The front legs of our 19.5 kg drone hang from a block in the belly. We need the frame just behind that block, to spread its load into the fuselage sides.

From the aircraft datum (x forward, z up from the floor): the block's rear face is at x = 164, and the frame stands behind it. The block is 60 long and 115 wide, and reaches from the belly up to the tray. The fuselage there is 168 wide outside, with its belly at z = 176 and a 1.5 mm skin. A battery tray, 91 wide, passes with its underside at z = 196. On it stand packs 91 wide that need 1.5 mm of play each side and are lifted out upwards. A 7 mm cable runs lengthwise at y = 54, z = 232, and a thinner one opposite.

The feet are ahead of the block, so a 3 g landing levers its rear edge down. Allow 370 N on this frame. 120 a year.

The packs must lift out, so this cannot be a closed ring. I make it a U, laser-cut from 4 mm plywood, which is light, glues well and needs no tool.

The bay is 94 mm wide, the pack plus its play, and its floor is at z = 196, so the tray rests on the lower limb and can be bonded to it. That limb is about 18 mm deep at the keel, but only about 10 mm under the bay's corners. The side limbs are about 35 mm wide and end at z = 316.

The outer edge follows the skin with a 0.15 mm bond line. Some 400 mm of edge, 4 mm thick, gives 1,600 mm² of glue, so 370 N makes only 0.23 MPa.

The wood is the weaker. With 370 N spread along the lower limb, each end bears 370 × 94 / 12 = 2,900 N·mm on a section 10 mm deep and 4 mm thick. That is 43 MPa, about all that birch plywood stands. So the limb must not work alone: its whole front face has to be glued to the block, which reaches 10 mm past each corner of the bay. Over its 60 mm of length the block takes the same bending at 3 MPa.

The cables run right beside the packs. A 16 mm hole centred at y = ±52 breaks into the bay and becomes an open notch, so a cable can be laid in from the side. About 20 mm of wood remains outside it.

The model, in FreeCAD:

```python
"""Rear gear bulkhead."""

import math
import FreeCAD as App
import Part
from FreeCAD import Vector

GLUE = 0.15
SHELL = 1.5  # wall of the fuselage and of printed covers
FRAME = 4  # plywood bulkheads
HULL = ((-1052, 15, 241, 291, 266, 2.2), (-950, 26, 233, 297, 267, 2.3), (-820, 35, 224, 301, 264, 2.4), (-700, 44, 216, 316, 264, 2.5),
        (-550, 57, 206, 335, 266, 2.6), (-400, 70, 197, 351, 268, 2.7), (-240, 81, 187, 370, 272, 2.9), (-100, 86, 181, 391, 274, 3),
        (0, 86, 178, 395, 274, 3), (190, 83, 176, 374, 268, 3), (300, 74, 179, 354, 262, 2.8), (380, 62, 186, 334, 257, 2.6),
        (440, 48, 201, 311, 254, 2.3), (486, 31, 221, 283, 252, 2))
HULL_DRAFT = 3.5  # each half leans in from the keel and the spine
GEAR_X = (172, 216)
GEAR_LAP = 8
BULKHEAD_X = {"nose": 327, "front gear": GEAR_X[1] + GEAR_LAP, "rear gear": GEAR_X[0] - GEAR_LAP - FRAME, "front": 66, "rear": -222, "boom": -420, "tail": -600}  # rear faces
TRAY_Z = 196
PACK = (206, 91, 66)
PACK_PLAY = 1.5
CRUISE_WAY = (54, 232)  # y, z of the cruise cable beside the packs


def span(size, middle=0):
    return middle - size / 2, middle + size / 2


def eased(rows, x):
    """The row at x, on smooth curves through the given ones."""
    k = min(max(sum(row[0] <= x for row in rows) - 1, 0), len(rows) - 2)
    rate = lambda i: [(b - a) / (rows[i + 1][0] - rows[i][0]) for a, b in zip(rows[i], rows[i + 1])]
    slope = lambda i: [(p + q) / 2 for p, q in zip(rate(max(i - 1, 0)), rate(min(i, len(rows) - 2)))]
    h = rows[k + 1][0] - rows[k][0]
    t = (x - rows[k][0]) / h
    return [(1 + 2 * t) * (1 - t) ** 2 * a + t * (1 - t) ** 2 * h * p + t * t * (3 - 2 * t) * b + t * t * (t - 1) * h * q for a, b, p, q in zip(rows[k], rows[k + 1], slope(k), slope(k + 1))]


def on_body(rows, x, angle):
    """A point of the left side, at an angle above the widest line, and the normal there."""
    def at(x, angle):
        _, half, low, high, mid, n = eased(rows, x)
        c, s = math.cos(math.radians(angle)), math.sin(math.radians(angle))
        r = (abs(c) ** n + abs(s) ** n) ** (-1 / n)
        lean = math.tan(math.radians(HULL_DRAFT)) * half * r * c
        return Vector(x, half * r * c, mid + ((high - mid if s > 0 else mid - low) - lean) * r * s)
    normal = (at(x, angle + 0.2) - at(x, angle - 0.2)).cross(at(x + 0.5, angle) - at(x - 0.5, angle))
    normal.normalize()
    return at(x, angle), normal


def spline(points, start, end):
    """A smooth cubic through the points, one unit of parameter apart, with the given end derivatives."""
    last = len(points) - 1
    slopes = [start] + [(points[k + 1] - points[k - 1]) * 0.5 for k in range(1, last)] + [end]
    for _ in range(60):  # settles to continuous curvature
        for k in range(1, last):
            slopes[k] = ((points[k + 1] - points[k - 1]) * 3 - slopes[k - 1] - slopes[k + 1]) * 0.25
    poles = [points[0]]
    for k in range(last):
        poles += [points[k] + slopes[k] * (1 / 3), points[k + 1] - slopes[k + 1] * (1 / 3)]
    poles.append(points[-1])
    curve = Part.BSplineCurve()
    curve.buildFromPolesMultsKnots(poles, [4] + [2] * (last - 1) + [4], [float(k) for k in range(last + 1)], False, 3)
    return curve.toShape()


def body_line(rows, x, inset, side=1):
    """Half of the section at x, from keel to spine, lying inset inside the outer face."""
    def at(angle):
        p, n = on_body(rows, x, angle)
        p = p - Vector(0, n.y, n.z) * (inset / (n.y ** 2 + n.z ** 2))
        return Vector(x, side * p.y if abs(angle) < 90 else 0, p.z)
    points = [at(15 * k - 90) for k in range(13)]
    start = at(-87) - points[0]
    end = points[-1] - at(87)
    start = start * ((points[1] - points[0]).Length / start.Length)
    end = end * ((points[-1] - points[-2]).Length / end.Length)
    return spline(points, start, end)


def body_section(rows, x, inset):
    return Part.Wire([body_line(rows, x, inset), body_line(rows, x, inset, -1)])


def bulkhead(name, rounds, top):
    """rounds: y, z, diameter; top: height of the upper edge; open for the packs."""
    x = BULKHEAD_X[name]
    sections = []
    for at in (x, x + FRAME):
        face = Part.Face(body_section(HULL, at, SHELL + GLUE))
        sections.append(face.translated(Vector(x - at, 0, 0)))
    outline = min(sections, key=lambda face: face.Area)
    frame = outline.extrude(Vector(FRAME, 0, 0))

    frame = frame.cut(Part.makeBox(FRAME + 2, 300, 100, Vector(x - 1, -150, top)))
    bay = PACK[1] + 2 * PACK_PLAY
    frame = frame.cut(Part.makeBox(FRAME + 2, bay, 200, Vector(x - 1, -bay / 2, TRAY_Z)))
    for y, z, d in rounds:
        frame = frame.cut(Part.makeCylinder(d / 2, FRAME + 2, Vector(x - 1, y, z), Vector(1, 0, 0)))
    return frame


name = "rear gear"

result = bulkhead(name, rounds=[(y, CRUISE_WAY[1], 16) for y in span(2 * CRUISE_WAY[0] - 4)], top=316)
Part.show(result)
```
